Between the two legs at each end of a folding workbench, screwdrivers and chisels should hang ready to hand. The legs are 50 mm wide and 25 mm deep, with their middles 290 mm either side of the centre line. The holder is fixed to their outer faces by one 5 mm rivet in the middle of each leg. Height buttons in 8.5 mm holes lie on the same leg middles, 28 mm below the rivets and every 40 mm from there; a thumb must reach them. For folding, it may stand out at most 3 mm from the legs' outer faces and must not pass their inner faces. At least six tools are wanted per holder, about 30 N in all, with shanks up to 11 mm and blades up to 32 mm wide. Yearly need: 10,000, for dusty and damp places.

One bent sheet does this: 1.5 mm steel, blanked and pierced in one stroke, folded once and powder coated.

The sheet lies on the legs' outer faces. Its top edge folds inward as a 26 mm shelf, which ends 0.5 mm short of the legs' inner faces and 1.5 mm from each leg at the sides. Nine openings, all 13 mm wide, hold the tools: three round, two 20 mm long, and four 38 mm long for wide blades. They start 4.5 mm past the bend, three sheet thicknesses, so that folding does not pull them out of shape. Small notches separate the shelf from the ears at the ends of the bend.

The ears carry the rivets and end 20 mm below them. From there down the panel's edge steps in to 278 mm from the centre, which leaves about 8 mm beside the button holes for the thumb. The front is 98 mm high, with rounded corners.

The model, in CadQuery:

```python
"""Tool panel, lying on its outer face: x runs down the legs from the rivets and z inward; the legs' outer faces are at z = PANEL_T."""

import cadquery as cq

BOTH = (-1, 1)
LEG_Y = 290
PANEL_T, PANEL_TOP, PANEL_BOTTOM, PANEL_HALF, EAR_HALF, EAR_BOTTOM, PANEL_R, EAR_HOLE = 1.5, -18, 80, 278, 313, 20, 10, 5.2
SHELF_W, SHELF_HALF, TOOL_AT, TOOL_W = 26, 263.5, 14, 13
TOOL_HOLES = [(0, 13), *[(s * y, length) for y, length in ((52, 38), (110, 13), (164, 38), (221, 20)) for s in BOTH]]


def mirrored(half):
    """Corners of an outline that is symmetric about the x axis."""
    return [*half, *[(x, -y, *r) for x, y, *r in reversed(half)]]


RELIEF = PANEL_TOP + 2 * PANEL_T + 2
PANEL_HALF_OUTLINE = [
    (PANEL_BOTTOM, PANEL_HALF, PANEL_R), (EAR_BOTTOM, PANEL_HALF, 6), (EAR_BOTTOM, EAR_HALF, PANEL_R), (PANEL_TOP, EAR_HALF, PANEL_R),
    (PANEL_TOP, SHELF_HALF + 2.5, 0.5), (RELIEF, SHELF_HALF + 2.5, 1), (RELIEF, SHELF_HALF, 1)]

t = PANEL_T
corners = mirrored([*PANEL_HALF_OUTLINE, (PANEL_TOP + 2 * t, SHELF_HALF)])
panel = (
    cq.Workplane("XY")
    .polyline([c[:2] for c in corners]).close()
    .pushPoints([(0, LEG_Y), (0, -LEG_Y)]).circle(EAR_HOLE / 2)
    .extrude(t)
)
for x, y, r in mirrored(PANEL_HALF_OUTLINE):
    panel = panel.edges("|Z").edges(cq.selectors.NearestToPointSelector((x, y, t / 2))).fillet(r)

# Shelf, bent up with an inside radius of one thickness
shelf = (
    cq.Workplane("XZ")
    .moveTo(RELIEF + 1, 0)
    .lineTo(PANEL_TOP + 2 * t, 0)
    .tangentArcPoint((PANEL_TOP, 2 * t), relative=False)
    .lineTo(PANEL_TOP, SHELF_W)
    .lineTo(PANEL_TOP + t, SHELF_W)
    .lineTo(PANEL_TOP + t, 2 * t)
    .tangentArcPoint((PANEL_TOP + 2 * t, t), relative=False)
    .lineTo(RELIEF + 1, t)
    .close()
    .extrude(SHELF_HALF, both=True)
    .edges("|X and >Z").fillet(2 * t)
)
panel = panel.union(shelf)

for y, length in TOOL_HOLES:
    hole = cq.Workplane("YZ", origin=(PANEL_TOP, 0, 0)).moveTo(y, TOOL_AT)
    hole = hole.slot2D(length, TOOL_W) if length > TOOL_W else hole.circle(TOOL_W / 2)
    panel = panel.cut(hole.extrude(t))

result = panel
```
